An infrared laser beam of 40 W runs straight up between two mirror blocks, and this part encloses it. Take the floor of the lower block's socket as zero. That socket is 20.25 mm in diameter and 8 deep, and the part stands in it. Both blocks have a 14 mm beam bore, which must not be narrowed.

At the top a sliding sleeve closes the run. Its 20.3 mm bore reaches from 763 to 808 mm, and a thumb screw through its side, M4 at 770.5, clamps on the part. For alignment the sleeve slides down at least 28 mm, to let a target card in above it. The part carries no other load, but stray light will strike its inside. It stands in a dry cabinet. One per machine, 120 a year.

The socket and the sleeve both suit a 20 mm outside diameter, with 0.25 and 0.3 mm of play. A 2 mm wall leaves a 16 mm bore, 1 mm clear all round the 14 mm beam bores, and is thick enough for the thumb screw to press on.

Length is the one size to balance. The end must pass the M4 screw, so it needs at least 773 mm. It must also stay below 780, or the sleeve can't slide down 28. I make it 778: the sleeve then grips 15 mm and slides 30.

This is stock 6061 tube, sawn square and deburred. Black anodising helps to absorb stray light, and aluminium doesn't burn where a misaligned beam touches it, as a plastic tube would. In a bore this long and narrow the black film forms only near the ends, unless the anodiser runs a cathode rod through it, so the order must ask for that.

CAD program (build123d, mm):

```python
"""Tower beam tube."""

from build123d import *

PROFILE = 50  # square profile, slot 8, core tapped M8
HALF = PROFILE / 2
RAIL_TOP = 725
TOWER_X = 730
BULKHEAD_T = 15
BULKHEAD_X = TOWER_X + HALF - BULKHEAD_T / 2
BULKHEAD_BACK = BULKHEAD_X + BULKHEAD_T
HEAD_Z = 1078
HEAD_FLOOR_T = 15
BEAM_X = 492
LOWER_Y = -6  # y of the machine's other beam, which doesn't pass through this tube
BLOCK_C = 30
BEAM_TUBE_D, BEAM_TUBE_WALL, SOCKET_DEEP = 20, 2, 8
SLEEVE_L = 56
SLEEVE_GRIP = 15
MIRROR_SPACER = (55, 65)
HEAD_BEAM_Z = HEAD_Z + HEAD_FLOOR_T + BLOCK_C
DECK_BEAM_Z = RAIL_TOP - MIRROR_SPACER[1] - BLOCK_C
LASER_AXES = (0, 260), (LOWER_Y, 450)  # y and z of the machine's two lasers; this tube's beam comes from the first
SOCKET = BLOCK_C - SOCKET_DEEP  # from a mirror's middle to the floor of its socket
BEAM_TUBES = {"tower": HEAD_BEAM_Z - LASER_AXES[0][1] - 2 * SOCKET, "base": DECK_BEAM_Z - LASER_AXES[1][1] - 2 * SOCKET, "level": BULKHEAD_BACK - BEAM_X - SOCKET}
run = BEAM_TUBES["tower"]

with BuildPart() as tube:
    with BuildSketch():
        Circle(BEAM_TUBE_D / 2)
        Circle(BEAM_TUBE_D / 2 - BEAM_TUBE_WALL, mode=Mode.SUBTRACT)
    extrude(amount=run - SLEEVE_L + SLEEVE_GRIP)

result = tube.part
```
